60,000 a year, two for each transfer switch. The stud is fixed to a breaker's swinging arm and follows a track between two turning acetal cams, so that the cams throw the breaker.

Datum: the arm's face toward the cams.
- Arm: 1.2 mm steel with a 2.6 mm hole. Behind it, the breaker leaves 1.4 mm.
- Track: 6.3 mm high on its flats, with its running line 4.9 mm from the datum. The follower needs 0.8 mm of play. The cams' rims reach about 2 mm from that line toward the arm.
- Ramps: up to 30° steep. As the cams turn, they cross under the stud at changing angles.

Worst load: a hand's 2.35 N m against a welded contact. At 28.3 mm radius that is 83 N along the track, and on a 26° path 83 / sin 26° = 190 N square to the stud. Greased; dry cabinet.

The ramps pass under the stud at changing angles, so a roller would run on its edge. A ball touches the same way from every side. At 5.5 mm it has the 0.8 mm of play that the 6.3 mm track asks for.

The stud is cold headed from C10C, which suits 60,000 a year, soft enough to form and rivet, and zinc plated.

- **Neck:** 3.4 mm, which keeps it 1 mm inside the ball's surface and so off the cams' rims. 190 N at 4.9 mm bends it to 190 x 4.9 / 3.86 = 241 MPa.
- **Tenon:** 2.5 mm, riveted through the arm. Alone it would see about 610 MPa, too much for this steel. The neck's shoulder must therefore be drawn tight against the arm and share the bending; this joint is to be tested.
- **Rivet head:** 3.7 mm across and 0.7 mm high, half of the 1.4 mm behind the arm.

The model, in build123d:

```python
"""Ball stud. Runs in the track between the cams.

The origin is the ball's centre, and z runs toward the arm, whose near face (the brief's datum) lies at z = 4.9.
"""

from build123d import *

BALL_D = 5.5
BALL_X = 27.5
STUD_NECK = 3.4
STUD_TENON = 2.5
ARM_T = 1.2
ARM_X = (33, 71.8)


def rods(d, z0, z1, *centres, mode=Mode.ADD):
    with Locations(*[Vector(c) + (0, 0, (z0 + z1) / 2) for c in centres or [(0, 0)]]):
        Cylinder(d / 2, abs(z1 - z0), mode=mode)


riveted = True

shoulder = ARM_X[0] - ARM_T / 2 - BALL_X
with BuildPart() as stud:
    Sphere(BALL_D / 2)
    rods(STUD_NECK, 0, shoulder)
    rods(STUD_TENON, shoulder, shoulder + ARM_T + (0 if riveted else 1.55))
    if riveted:
        rods(3.7, shoulder + ARM_T, shoulder + ARM_T + 0.7)

result = stud.part
```
